- Closes the rear of a servo motor round its holding brake and carries the encoder.
- Datum: shaft axis and front joint face; heights run rearwards, and the cables leave toward -y.
- Outline: the motor's 130 mm square body, with hollow corners that leave the flange's four M8 mounting bolts, on a circle of 145 mm, free from behind.
- Front: bracket spigot 124.24 mm across, 3.5 mm high, O-ring of 1 mm cord. Four M5 bolts at (33, -59) mm and each quarter turn.
- Inside: brake magnet, 108 mm across. Its back seats at 27.5 mm, with a 34 mm spigot 2.5 mm high and four M4 threads on 23 mm radius, at 45 degrees. Between radii of 31 and 41.5 mm the back falls away to 26 mm, and stays there out to the rim.
- Rear: encoder base on a face at 35.5 mm, spigot 75 mm across and 4 mm high, O-ring of 1.5 mm cord. Four M4 screws at (28, -37) mm and each quarter turn.
- Side: two-pin receptacle at x -27, height 15, on a face 67 mm from the axis; flange 25.4 mm square, M2.5 screws 18.3 mm apart.
- Brake torque 12 N m; coolant spray, IP67.
- 20,000 a year.

Most of this shape is walls, bosses and pockets round a few accurate faces, so it is die-cast in A380 and turned from both sides. Turned faces carry 0.5 mm of stock.

The ceiling is 2.5 mm thick, and 3 mm where the magnet seats. Four M4 screws at 23 mm radius take the brake's torque: 12 / 0.023 / 4 = 130 N each, which their clamping carries.

The front recess is 124.3 mm, with 0.06 mm of play on the spigot. Each O-ring's room is 0.75 cord deep, a squeeze of 25 %, behind a cone that leads the ring in.

The encoder's screw holes start outside the seal, so they must end blind. Small bosses under the ceiling leave 1.2 mm of metal below the drill's point. Three of the four horns that carry no bolt are cored hollow to keep the walls even. The fourth stays full, since the receptacle's 19 mm hole and its threads need the metal.

CAD program (CadQuery, mm):

```python
"""Brake housing."""

import math
import cadquery as cq

SHAFT_OUT = 58
FLANGE_H = 17
FRAME_H = 57
BRACKET_H = 27.5
HOUSING_H = 30.5
PEDESTAL_H = 5
Z_FRAME = SHAFT_OUT + FLANGE_H
Z_BRACKET = Z_FRAME + FRAME_H
Z_HOUSING = Z_BRACKET + BRACKET_H
STOCK = 0.5  # on cast faces that are machined
CORE_DRAFT = 2.5  # degrees, inside
CAST_R = 0.6  # inside corners
LEAD_IN = 0.5
SLIP = 0.06  # play of a spigot, off its diameter
CLEAR = {2.5: 2.9, 3: 3.4, 4: 4.5, 5: 5.5}
PITCH = {2.5: 0.45, 3: 0.5, 4: 0.7, 5: 0.8}
BODY = 130
SIDE_FLAT = 40  # the left and right sides fall away beyond this flat
SIDE_FALL = 1.5
HOLLOW_AT = 42  # walls of the four corner hollows, from the axis
HOLLOW_R = 12  # leaves room for an ISO 7089 M8 washer on each mounting hole of the motor's flange
HORN_R = 1.5
HORN_POCKET = [(-39, -61, 1.5), (-24.5, -61, 1.5), (-39, -52.8, 1.5)]  # cored in three of the four horns that have no bolt
TIE_AT = (33, -59)  # one of four bolts, each a quarter turn from the last
TIE_D = 5
JOINT = (124.3, 3.5, 1)  # spigot diameter, its height and the O-ring's cord
ENCODER_JOINT = (75, 4, 1.5)
RECESS_PLAY = 0.2
GLAND_DEPTH, GLAND_ROOM, GLAND_LEAD_IN = 0.75, 1.4, 0.4  # in cords: a squeeze of 25 %, behind a cone of 30 degrees that opens to the full cord
HOUSING_DRAFT = 0.8
STEP_AT, STEP_IN = 34, 1.7  # the side steps in beyond each bolt
HOUSING_ROOM_D, HOUSING_TOP_T = 122, 2.5
PEDESTAL_D, LUG_D = 83, 9
LUG_BOSS_D, LUG_BOSS_H = 8, 1.5  # under the ceiling: keeps the base screws' holes blind
BRAKE_PAD_AT, BRAKE_PAD_OUT = (-27, 15), 67
PAD_W = 27.5
BRAKE_HOLE_D, BRAKE_HOLE_DEPTH = 19, 22
YOKE_H = 17.5
YOKE_SPIGOT = (34, 2.5)
Z_YOKE = 169.5
YOKE_SCREW_R = 23
OCTAGON, OCTAGON_SIDE = 86, 57
BASE_SCREW_AT = (28, -37)
SMALL_SOCKET = (25.4, 2, 18.3, 2.5, 18.2, 6.5, 15, 5)  # one-touch servo type CM10, with a short barrel into which the plug reaches


def lean(height, degrees=CORE_DRAFT):
    return height * math.tan(math.radians(degrees))


def turned(point, degrees):
    x, y = point
    c, s = math.cos(math.radians(degrees)), math.sin(math.radians(degrees))
    return x * c - y * s, x * s + y * c


def around(point, count, start=0):
    return [turned(point, start + 360 * k / count) for k in range(count)]


def square(pitch, centre=(0, 0)):
    return [(centre[0] + x, centre[1] + y) for x, y in around((pitch / 2, pitch / 2), 4)]


def facing(out):
    """The plane of a face that looks toward the cables, that far from the axis."""
    return cq.Workplane("XZ", origin=(0, -out, 0))


def outline(corners):
    """A wire through corners; a third number rounds that corner."""
    face = cq.Face.makeFromWires(cq.Wire.makePolygon([cq.Vector(*corner[:2]) for corner in corners], close=True))
    for radius in sorted({corner[2] for corner in corners if len(corner) > 2}):
        rounded = [corner[:2] for corner in corners if corner[2:] == (radius,)]
        face = face.fillet2D(radius, [v for v in face.Vertices() if any(math.dist(v.toTuple()[:2], at) < 1e-6 for at in rounded)])
    return face.outerWire()


def revolved(*corners):
    """A solid turned about z, through (radius, height) corners."""
    section = cq.Sketch().face(outline(corners))
    return cq.Workplane("XZ").placeSketch(section).revolve(360, (0, 0, 0), (0, 1, 0))


def bore(path):
    return revolved(*path, (0, path[-1][1]), (0, path[0][1]))


def beyond(path, height):
    """What lies between a turned face and that height."""
    return revolved(*path, (path[-1][0], height), (path[0][0], height))


def body_corners():
    """The square body with its four hollow corners."""
    out, corners = BODY / 2, []
    for quarter in range(4):
        fall = SIDE_FALL * (quarter % 2)
        slope = fall / (HOLLOW_AT - SIDE_FLAT / 2)
        side = [(-HOLLOW_AT, -HOLLOW_AT, HOLLOW_R), (-HOLLOW_AT, fall - out, HORN_R)]
        side += [(-SIDE_FLAT / 2, -out), (SIDE_FLAT / 2, -out)] if fall else []
        start = slope * (STEP_AT - SIDE_FLAT / 2) - out
        side += [(STEP_AT, start), (STEP_AT + STEP_IN, start + STEP_IN), (HOLLOW_AT, start + STEP_IN, HORN_R)]
        corners += [(*turned(corner[:2], 90 * quarter), *corner[2:]) for corner in side]
    return corners


def recess_path(joint, mouth, way, inner_d):
    """A spigot's recess, with the O-ring's room at its mouth."""
    d, height, cord = joint
    seat, groove, room, cone = d / 2, (d - SLIP) / 2 + GLAND_DEPTH * cord, GLAND_ROOM * cord, GLAND_LEAD_IN * cord
    steps = [(groove + lean(cone, 30), 0), (groove, cone), (groove, room), (seat + 0.3, room), (seat, room + 0.3), (seat, height + RECESS_PLAY), (inner_d / 2, height + RECESS_PLAY)]
    return [(r, mouth + way * z) for r, z in steps]


def cast_recess(joint, mouth, way):
    """The same recess as cast."""
    d, height, _ = joint
    return [(d / 2 - STOCK + lean(height), mouth - way * STOCK), (d / 2 - STOCK, mouth + way * (height + RECESS_PLAY - STOCK))]


TIES = around(TIE_AT, 4)
BASE_SCREWS = around(BASE_SCREW_AT, 4)
YOKE_SCREWS = around((YOKE_SCREW_R, 0), 4, 45)
BODY_CORNER_D = 2 * math.hypot(BODY / 2 + 1, HOLLOW_AT + 1)
OCTAGON_CORNER_D = math.hypot(OCTAGON + 2, OCTAGON_SIDE + 2)
SMALL_TAPPED = 4.1
BASE_TAPPED = 6.1
HOUSING_RECESS = recess_path(JOINT, 0, 1, HOUSING_ROOM_D - 2)
YOKE_SEAT = Z_YOKE + YOKE_H - Z_HOUSING
HOUSING_YOKE_SEAT = [(YOKE_SCREW_R + 8, YOKE_SEAT), (YOKE_SPIGOT[0] / 2 + LEAD_IN, YOKE_SEAT), (YOKE_SPIGOT[0] / 2, YOKE_SEAT + LEAD_IN), (YOKE_SPIGOT[0] / 2, HOUSING_H + 1)]
PEDESTAL_TOP = HOUSING_H + PEDESTAL_H
PEDESTAL_RECESS = recess_path(ENCODER_JOINT, PEDESTAL_TOP, -1, ENCODER_JOINT[0] - 6)


def cored(corners, z, depth, draft=1.5):
    """A pocket that narrows upward from its mouth at z."""
    mouth = outline(corners)
    end = mouth.offset2D(-lean(depth, draft), "arc")[0]
    core = cq.Solid.makeLoft([mouth.moved(cq.Location((0, 0, z))), end.moved(cq.Location((0, 0, z + depth)))], True)
    return cq.Workplane(obj=core).faces(">Z").edges().fillet(CAST_R)


def drilled_depth(size, tapped):
    return tapped + 1.6 * PITCH[size]


def tapped_holes(plane, places, size, tapped):
    """Blind threads below a plane, each with the rest of its core hole and the drill's point."""
    core, drilled = (size - PITCH[size]) / 2, drilled_depth(size, tapped)
    hole = revolved((0, 0), (size / 2, 0), (size / 2, -tapped), (core, -tapped), (core, -drilled), (0, -drilled - lean(core, 20))).val()
    return plane.pushPoints(places).eachpoint(lambda loc: hole.moved(loc), True)


def through_holes(places, d):
    return cq.Workplane("XY", origin=(0, 0, -1)).pushPoints(places).circle(d / 2).extrude(PEDESTAL_TOP + 2)


def receptacle_core(beyond_pad=2):
    """The hole behind the brake's receptacle."""
    x, z = BRAKE_PAD_AT
    return cq.Workplane(obj=cq.Solid.makeCone(
        BRAKE_HOLE_D / 2 - lean(BRAKE_HOLE_DEPTH, 2),
        BRAKE_HOLE_D / 2 + lean(beyond_pad, 2),
        BRAKE_HOLE_DEPTH + beyond_pad,
        cq.Vector(x, BRAKE_HOLE_DEPTH - BRAKE_PAD_OUT, z),
        cq.Vector(0, -1, 0),
    ))


def housing_casting():
    room_r, ceiling, ledge = HOUSING_ROOM_D / 2, HOUSING_H - HOUSING_TOP_T, cast_recess(JOINT, 0, 1)
    pad_r, hole_r = YOKE_SCREW_R + 6, YOKE_SPIGOT[0] / 2 - STOCK
    body = (
        cq.Workplane("XY", origin=(0, 0, -STOCK))
        .placeSketch(cq.Sketch().face(outline(body_corners())))
        .extrude(HOUSING_H + STOCK, taper=HOUSING_DRAFT)
    )
    pad = (  # the pad runs down to the parting
        cq.Workplane("XY", origin=(0, 0, -STOCK))
        .center(BRAKE_PAD_AT[0], -BRAKE_PAD_OUT - 2 * STOCK + 6 / 2)
        .rect(PAD_W, 6)
        .extrude(BRAKE_PAD_AT[1] + PAD_W / 2 + STOCK, taper=HOUSING_DRAFT)
    )
    footprint = cq.Workplane("XY").circle(PEDESTAL_D / 2).extrude(HOUSING_H)
    for x, y in BASE_SCREWS:
        footprint = footprint.union(
            cq.Workplane("XY")
            .center(0.95 * x, 0.95 * y)
            .slot2D(0.1 * math.hypot(x, y) + LUG_D, LUG_D, math.degrees(math.atan2(y, x)))
            .extrude(HOUSING_H)
        )
    pedestal = (
        footprint.faces(">Z")
        .wires()
        .toPending()
        .extrude(PEDESTAL_H + STOCK, combine=False, taper=CORE_DRAFT)
    )
    room = bore([
        *ledge,
        (room_r, ledge[1][1]),
        (room_r - lean(ceiling - JOINT[1], 1.8), ceiling, 2),
        (pad_r + 0.5, ceiling),
        (pad_r, YOKE_SEAT - STOCK),
        (hole_r, YOKE_SEAT - STOCK),
        (hole_r - 0.2, HOUSING_H),
        (ENCODER_JOINT[0] / 2 - STOCK - lean(PEDESTAL_H), HOUSING_H, CAST_R),
        (ENCODER_JOINT[0] / 2 - STOCK, PEDESTAL_TOP + STOCK),
    ])
    boss = cq.Solid.makeCone(LUG_BOSS_D / 2, LUG_BOSS_D / 2 + lean(LUG_BOSS_H, 15), LUG_BOSS_H)
    bosses = (
        cq.Workplane("XY", origin=(0, 0, ceiling - LUG_BOSS_H))
        .pushPoints(BASE_SCREWS)
        .eachpoint(lambda loc: boss.moved(loc), True)
    )
    casting = body.union(pad).union(pedestal).cut(room).union(bosses)
    pocket = cored(HORN_POCKET, -STOCK, ceiling - 1, 1.7)
    for angle in (90, 180, 270):  # the fourth horn holds the receptacle
        casting = casting.cut(pocket.rotate((0, 0, 0), (0, 0, 1), angle))
    return casting.cut(receptacle_core())


housing = (
    housing_casting()
    .cut(beyond([(BODY_CORNER_D / 2 + 2, 0), *HOUSING_RECESS], -1))
    .cut(revolved(*HOUSING_YOKE_SEAT, (0, HOUSING_H + 1), (0, YOKE_SEAT - 1), (HOUSING_YOKE_SEAT[0][0], YOKE_SEAT - 1)))
    .cut(beyond([(OCTAGON_CORNER_D / 2, PEDESTAL_TOP), *PEDESTAL_RECESS], PEDESTAL_TOP + 1))
    .cut(through_holes(TIES, CLEAR[TIE_D]))
    .cut(through_holes(YOKE_SCREWS, CLEAR[4]))
    .cut(tapped_holes(cq.Workplane("XY", origin=(0, 0, PEDESTAL_TOP)), BASE_SCREWS, 4, BASE_TAPPED))
    .cut(facing(BRAKE_PAD_OUT).rect(2 * BODY, 2 * BODY).extrude(10))
    .cut(tapped_holes(facing(BRAKE_PAD_OUT), square(SMALL_SOCKET[2], BRAKE_PAD_AT), SMALL_SOCKET[3], SMALL_TAPPED))
)

result = housing
```
